Six posts hold the upper body of a lobby robot above its base, across an open slot. A laser scanner looks out through that slot, and the nearest post is 111 mm from its axis, so every millimetre of width costs view. Visitors can see the front posts too.

Each stands between two flat plates, 3 mm thick, whose facing sides are 50 mm apart. An M6 × 16 screw comes through each plate on the post's axis. The liners round it leave a hole of 13 mm. The upper body weighs under 20 kg and people lean on it with 200 N; allow the whole 400 N on one post. All six have to match in length, or the body stands crooked. Dry indoor air. 1,200 a year.

Width is what matters here, so I keep the post slim: 12 mm round, which leaves 3 mm of wall outside the M6. At 111 mm it hides 12 / 111 rad, about 6° of the scanner's view.

Strength doesn't decide it. The tapped section has 85 mm², so 400 N gives under 5 MPa.

It is turned from free-cutting steel 11SMnPb30, which suits 1,200 small pieces with two tapped holes each. All are faced to the same 50 mm, so the plates sit parallel. Blackening keeps the post dark in the slot and protects it enough for indoor air.

Each end is drilled 20 deep and tapped 16. The screw enters 13 mm after passing the plate, so it never reaches the end of the thread. About 7 mm of solid steel remains between the two drill points. The outer edges have a 0.5 mm chamfer.

CAD program (build123d, mm):

```python
"""Slot post."""

import math
from build123d import *

WALL = 3
SKIRT_Z = 25
PLATE_T = 3
BASE_Z, DECK_Z, FLOOR_Z, SHELF_Z, TOP_Z = SKIRT_Z + WALL, 165, 218, 390, 757
BASE_TOP, DECK_TOP, FLOOR_TOP, SHELF_TOP, TOP_TOP = (z + PLATE_T for z in (BASE_Z, DECK_Z, FLOOR_Z, SHELF_Z, TOP_Z))
POST_D = 12
TAP_DEEP = 16
DRILL_DEEP = 20
POST_L = FLOOR_Z - DECK_TOP


def outline(points):
    """A face through corners (x, y) or (x, y, radius)."""
    marks, edges = [], []
    for a, p, b in zip(points[-1:] + points[:-1], points, points[1:] + points[:1]):
        c, r = Vector(*p[:2]), p[2] if len(p) > 2 else 0
        u, v = (Vector(*a[:2]) - c).normalized(), (Vector(*b[:2]) - c).normalized()
        half = math.radians(u.get_angle(v)) / 2
        marks.append([c + u * (r / math.tan(half)), c + (u + v).normalized() * (r / math.sin(half) - r), c + v * (r / math.tan(half))] if r else [c])
    for m, n in zip(marks, marks[1:] + marks[:1]):
        edges += [Edge.make_three_point_arc(*m)] if len(m) > 1 else []
        edges += [Edge.make_line(m[-1], n[0])] if (m[-1] - n[0]).length > 1e-6 else []
    face = Face(Wire(edges))
    return face if face.normal_at().Z > 0 else -face


def turned(profile, mode=Mode.ADD):
    revolve(Plane.XZ * outline(profile), Axis.Z, mode=mode)


d = POST_D
high = POST_L

point = DRILL_DEEP + 2.5 / math.tan(math.radians(59))
end = [(0, point), (2.5, DRILL_DEEP), (2.5, TAP_DEEP), (3, TAP_DEEP), (3, 0), (d / 2 - 0.5, 0), (d / 2, 0.5)]
with BuildPart() as p:
    turned(end + [(r, high - z) for r, z in end[::-1]])

result = p.part
```
